Design the top and outer side of the casing over a vacuum pump's stage. Warm cooling air must leave through the side.

Positions in mm from the floor below the shaft, at the casing's front: x to the motor, y to the tank, z up.

- The front and back panels are 1.5 mm steel. Their lips end at x = 7.5 and 327.5, with outer faces at z = 290 and y = -135. Where top and side meet, the lips leave the corner open.
- Tank pads carry the top: (85, 76) at z = 287, (227, 76) and (30, 76) at z = 288.5. The first two have M6 threads. A rubber edge also props it at x = 67. The tank's side is at y = 93.
- The inlet flange, 85 square, is centred on (156, 3), top at z = 286. A 59 mm neck rises through the casing. The flange's screws, 33 either side of centre, must be reachable from above.

The finished casing slides on toward the tank. A hand leans on its outer top edge with 200 N. 400 a year.

I make top and side from one 1.5 mm steel sheet with a single bend. The bend stiffens the very edge that the hand leans on, and no seam runs along it. The thickness matches the end panels, so the sheet butts against their lips and the welds can be dressed flush. Short tongues at both ends of the bend fill the open corners.

At 400 a year standard turret tools serve: they notch, dimple and louvre the flat blank before it is bent. Five louvres, 236 mm long, leave gaps of 3.5 mm, too narrow for a finger, and about 5 x 3.5 x 230 = 4,000 mm² for the air. They open downward, so drips run past them.

The inlet cutout is 96 mm wide, which clears the flange by about 5 mm a side and uncovers its screws. It is open toward the tank, because the neck must pass when the casing slides on. A 1.5 mm dimple meets the lower pad. The two screw holes are 6.6 mm.

CAD program (FreeCAD, mm):

```python
"""Hood."""

import math

import FreeCAD as App
import Part
from FreeCAD import Vector

STAGE_X = 156
FOOT_H = 30
CLEAR = {5: 5.5, 6: 6.6, 8: 9}  # holes for screws
TANK_H = 260
HOOD_L, HOOD_SIDE, HOOD_EDGE, HOOD_LOW, HOOD_T, HOOD_R, HOOD_LIP = 335, -135, 91, 23, 1.5, 4.5, 7.5
HOOD_TOP = FOOT_H + TANK_H
CUTOUT_W, CUTOUT_Y, HOOD_SCREW_Y, HOOD_SCREW_X, DIMPLE_D, DIMPLE_H = 96, -46, 76, (STAGE_X - 71, STAGE_X + 71), 16, 1.5
LOUVRE_X, LOUVRE_L, LOUVRE_W, LOUVRE_H, LOUVRE_Z = 168, 236, 10, 5, [198 + 16 * i for i in range(5)]
X, Z = Vector(1, 0, 0), Vector(0, 0, 1)


def bent_sheet():
    """Side and top of the hood, with the bend between them."""
    bend_y, bend_z = HOOD_SIDE + HOOD_R, HOOD_TOP - HOOD_R

    def at(y, z):
        return Vector(HOOD_R / 2, y, z)

    def on_bend(radius):
        return at(bend_y - radius * math.sqrt(0.5), bend_z + radius * math.sqrt(0.5))

    inner_y, inner_z = HOOD_SIDE + HOOD_T, HOOD_TOP - HOOD_T
    outline = [
        Part.LineSegment(at(inner_y, HOOD_LOW), at(inner_y, bend_z)),
        Part.Arc(at(inner_y, bend_z), on_bend(HOOD_R - HOOD_T), at(bend_y, inner_z)),
        Part.LineSegment(at(bend_y, inner_z), at(HOOD_EDGE, inner_z)),
        Part.LineSegment(at(HOOD_EDGE, inner_z), at(HOOD_EDGE, HOOD_TOP)),
        Part.LineSegment(at(HOOD_EDGE, HOOD_TOP), at(bend_y, HOOD_TOP)),
        Part.Arc(at(bend_y, HOOD_TOP), on_bend(HOOD_R), at(HOOD_SIDE, bend_z)),
        Part.LineSegment(at(HOOD_SIDE, bend_z), at(HOOD_SIDE, HOOD_LOW)),
        Part.LineSegment(at(HOOD_SIDE, HOOD_LOW), at(inner_y, HOOD_LOW)),
    ]
    face = Part.Face(Part.Wire([curve.toShape() for curve in outline]))
    return face.extrude(X * (HOOD_L - HOOD_R))


def louvre(sunk):
    """Outside of one louvre, or with sunk its inside; the cut edge lies along x."""
    half = LOUVRE_L / 2
    base, crest = sunk, sunk - LOUVRE_H
    wedge = Part.Face(Part.makePolygon([
        Vector(-half, base, 0),
        Vector(-half, base, LOUVRE_W),
        Vector(-half, crest, 0),
        Vector(-half, base, 0),
    ])).extrude(X * LOUVRE_L)
    ends = Part.Face(Part.makePolygon([
        Vector(-half, base, 0),
        Vector(-half + LOUVRE_H, crest, 0),
        Vector(half - LOUVRE_H, crest, 0),
        Vector(half, base, 0),
        Vector(-half, base, 0),
    ])).extrude(Z * LOUVRE_W)
    return wedge.common(ends)


hood = bent_sheet()

# room for the ends' lips; tongues shut the corners
lips = []
for x in (-HOOD_LIP, HOOD_L - HOOD_LIP):
    lips.append(Part.makeBox(2 * HOOD_LIP, 300, 300, Vector(x, HOOD_SIDE + HOOD_R, HOOD_TOP - 150)))
    lips.append(Part.makeBox(2 * HOOD_LIP, 300, 300, Vector(x, HOOD_SIDE - 150, HOOD_TOP - HOOD_R - 300)))
hood = hood.cut(lips)

hood = hood.cut(Part.makeBox(CUTOUT_W, 200, 10, Vector(STAGE_X - CUTOUT_W / 2, CUTOUT_Y, HOOD_TOP - 5)))

louvre_places = [Vector(LOUVRE_X, HOOD_SIDE, z) for z in LOUVRE_Z]
hood = hood.multiFuse([louvre(0).translated(p) for p in louvre_places]).removeSplitter()
hood = hood.cut([louvre(HOOD_T).translated(p) for p in louvre_places])

dimple = Part.makeCone(DIMPLE_D / 2, DIMPLE_D / 2 + DIMPLE_H, DIMPLE_H,
                       Vector(HOOD_SCREW_X[0], HOOD_SCREW_Y, HOOD_TOP - DIMPLE_H))
hood = hood.fuse(dimple.translated(Z * -HOOD_T)).removeSplitter()
hood = hood.cut(dimple)

hood = hood.cut([Part.makeCylinder(CLEAR[6] / 2, 5, Vector(x, HOOD_SCREW_Y, HOOD_TOP - 5)) for x in HOOD_SCREW_X])

result = hood.removeSplitter()
Part.show(result)
```
